Design the outer cover of one rotor arm of a camera drone. Datum: the motor's vertical axis, at the height of the arm's spar.
- The spar, a 25 mm tube, runs from 39 to 239 mm inboard and carries all thrust. The cover sees only air, rain, knocks and handling.
- Inner end: a round bush of 52.2 mm, from 242 to 258 mm inboard, with four 2.2 mm tapping screws at 246 mm, on the diagonals. The neighbouring collar is 57 mm across and ends at 258.5 mm.
- Motor: 60 mm in diameter, put in from above, with its base 4.3 mm above datum.
- A controller of 24 x 46 x 9 mm, long side across the arm, goes in from below, on a round plate of 60 mm that covers its opening.
- Two M3 screws pass up through this plate and the cover's bottom, 25.5 mm inboard and outboard of the axis. Spacers 21 mm long hold the bottom below a seat at 0.3 mm.
- Propeller blades sweep down to 36 mm above datum.
- It slides on from the motor's end, over the finished spar.
- 600 a year; every gram counts.

With no thrust to carry, what matters is a light, tough, closed skin. Polycarbonate takes knocks, and blow moulding gives cuff, tube and pod in one hollow piece, blown through the cuff, with a 0.8 mm wall.

The cuff is 54 mm outside and 16 mm long. Its inside comes out free, so it is bored to 52.6 mm, which leaves 0.2 mm a side for glue on the bush. Over 34 mm it eases down to a 36 mm tube, whose axis lies 4 mm higher; the spar still clears it by 0.7 mm below. A 9 mm radius blends the tube into the pod.

The pod is 94 mm across and ends 31 mm above datum, under the blades. Its mouth is routed to 63 mm, 1.5 mm clear of the motor all round. A window of 41 x 53 mm in the floor lets the controller in, and leaves floor beside it for the two M3 screws.

The model, in CadQuery:

```python
"""Arm."""

import math
import cadquery as cq

MOTOR_R = 500
CORNERS = (45, 135, 225, 315)
M2_CLEAR, M3_CLEAR = 2.4, 3.4
ARM_WALL = 0.8
STUB_END_D = 54
CUFF_BORE = 52.6
FACE_R = 237
CUFF_SCREW_Z = 17
TUBE_D, TUBE_RISE, POD_BLEND = 36, 4, 9
CUFF_FROM, CUFF_L, TAPER_L = FACE_R + 5 - MOTOR_R, 16, 34
POD = ((32, 31), (40, 25), (45.5, 14), (47, 2), (44, -11), (38, -18.5), (29, -21.5))
POD_ENDS = ((0.9, -0.45), (-1, 0))
MOUTH_D, POD_FLOOR = 63, POD[-1][1]
POD_WINDOW = (53, 41, 4)
POST_X = 25.5


def curve(points, ends, inset=0.0):
    """Points and end tangents of a smooth (r, z) line, moved inward by inset."""
    tangents = [cq.Vector(*t).normalized() for t in ends]
    lengths = [sum(math.dist(a, b) for a, b in zip(points[:k], points[1:k + 1])) for k in range(len(points))]
    line = cq.Edge.makeSpline([cq.Vector(*p) for p in points], tangents, parameters=lengths, scale=False)
    ways = [tangents[0], *(line.tangentAt(t, mode="parameter") for t in lengths[1:-1]), tangents[1]]
    return [(r + inset * w.y, z - inset * w.x) for (r, z), w in zip(points, ways)], tangents


def pod_solid(inset=0.0):
    points, tangents = curve(POD, POD_ENDS, inset)
    return (
        cq.Workplane("XZ")
        .spline(points, tangents=tangents, scale=False)
        .lineTo(0, points[-1][1])
        .lineTo(0, points[0][1])
        .close()
        .revolve(360, (0, 0, 0), (0, 1, 0))
    )


def taper(steps=8):
    """Place, radius and rise of the sections that ease the cuff down to the tube."""
    eased = [(k / steps, (1 - math.cos(math.pi * k / steps)) / 2) for k in range(steps + 1)]
    return [(CUFF_FROM + CUFF_L + t * TAPER_L, (STUB_END_D + e * (TUBE_D - STUB_END_D)) / 2, e * TUBE_RISE) for t, e in eased]


def arm_solid(inset=0.0):
    """Cuff, tube and pod as one smooth solid: the skin, or with an inset the room inside."""
    rows = taper()
    tube = (
        cq.Workplane("YZ", origin=(rows[-1][0], 0, TUBE_RISE))
        .circle(TUBE_D / 2 - inset)
        .extrude(-rows[-1][0] - 20)
    )
    sections = [cq.Workplane("YZ", origin=(x, 0, rise)).circle(r - inset).val() for x, r, rise in rows]
    cuff = (
        cq.Workplane("YZ", origin=(rows[0][0], 0, 0))
        .circle(STUB_END_D / 2 - inset)
        .extrude(-CUFF_L - inset)
    )
    return (
        pod_solid(inset)
        .union(tube)
        .edges()
        .filter(lambda e: e.geomType() == "BSPLINE" and e.Center().x < -30)
        .fillet(POD_BLEND + inset)
        .union(cq.Workplane(obj=cq.Solid.makeLoft(sections)))
        .union(cuff)
    )


def pod_window():
    d, width, corner = POD_WINDOW
    return (
        cq.Workplane("XY", origin=(0, 0, POD_FLOOR))
        .circle(d / 2)
        .extrude(2, both=True)
        .intersect(cq.Workplane("XY", origin=(0, 0, POD_FLOOR)).box(width, 2 * d, 10))
        .edges("|Z")
        .fillet(corner + 0.5)
    )


bore = cq.Workplane("YZ", origin=(CUFF_FROM, 0, 0)).circle(CUFF_BORE / 2).extrude(CUFF_L)
mouth = cq.Workplane("XY", origin=(0, 0, POD[0][1])).circle(MOUTH_D / 2).extrude(3, both=True)
posts = (
    cq.Workplane("XY", origin=(0, 0, POD_FLOOR))
    .pushPoints([(-POST_X, 0), (POST_X, 0)])
    .circle(M3_CLEAR / 2)
    .extrude(2, both=True)
)
cuff_screw = (
    cq.Workplane("XY", origin=(FACE_R - MOTOR_R + CUFF_SCREW_Z, 0, STUB_END_D / 2))
    .circle(M2_CLEAR / 2)
    .extrude(3, both=True)
)

arm = arm_solid().cut(arm_solid(ARM_WALL)).cut(bore).cut(mouth).cut(pod_window()).cut(posts)
for a in CORNERS:
    arm = arm.cut(cuff_screw.rotate((0, 0, 0), (1, 0, 0), a))

result = arm
```
